- Two of these clamp a gear wheel between friction discs, as a slip clutch in a greased gear case. They turn with the shaft, and a sensor watches one of them to tell whether the shaft turns.
- Shaft: bronze, 44.96 mm, with two flats 40 mm apart.
- Friction discs: 45.4 mm inside, 110 mm outside, pressed with 7.5 kN.
- The clutch slips at 60 N m, shared by the two plates.
- One plate lies in a recess of the wheel, 180 mm in diameter. Friction disc and spring leave 8 mm of the recess's depth.
- Sensor: 8 mm face, centred 82.5 mm from the shaft's axis and 1 mm from the plate. It needs a pulse at least every 2 s at the slowest speed, 5.3 rpm.
- 80 a year.

Each plate has three tasks: to back a friction disc, to pass its torque to the shaft and to give the sensor something to count.

A 112 mm round backs the whole 110 mm disc. Eight arms, 24 mm wide, reach out to a radius of 87 mm. They cover the sensor's face and stay 3 mm inside the recess. At 5.3 rpm they give a pulse every 60 / (5.3 × 8) = 1.4 s. With five arms it would be 2.3 s, too slow.

The hole copies the shaft's two flats with 0.25 mm of play. Half the slip torque, 30 N m, presses on both flats some 7 mm off centre, with 30 / 0.014 = 2.1 kN. Over 10 × 7.5 mm that is 28 MPa on average, which the bronze shaft can take. The 7.5 mm thickness also just fits the recess.

Outline and hole are cut in one go from C45 plate. Both faces are then ground, since the friction disc needs a flat one.

The model, in CadQuery:

```python
"""Pressure plate."""

import math

import cadquery as cq

NUT_SEAT_D = 45
SLIP_D = 112
SLIP_FLATS = 40
SLIP_PLATE_T = 7.5
PULSE_R, PULSE_ARMS, PULSE_ARM_W = 87, 8, 24

hole = (
    cq.Workplane("XY")
    .circle(NUT_SEAT_D / 2 + 0.1)
    .extrude(SLIP_PLATE_T)
    .intersect(
        cq.Workplane("XY").rect(SLIP_FLATS + 0.25, SLIP_D).extrude(SLIP_PLATE_T)
    )
)

half_w = PULSE_ARM_W / 2
arm_x = math.sqrt(PULSE_R**2 - half_w**2)
arm = (
    cq.Workplane("XY")
    .moveTo(0, -half_w)
    .lineTo(arm_x, -half_w)
    .threePointArc((PULSE_R, 0), (arm_x, half_w))
    .lineTo(0, half_w)
    .close()
    .extrude(SLIP_PLATE_T)
)

star = cq.Workplane("XY").circle(SLIP_D / 2).extrude(SLIP_PLATE_T)
for i in range(PULSE_ARMS):
    star = star.union(arm.rotate((0, 0, 0), (0, 0, 1), i * 360 / PULSE_ARMS))

plate = star.edges("|Z").fillet(2).cut(hole)

result = plate
```
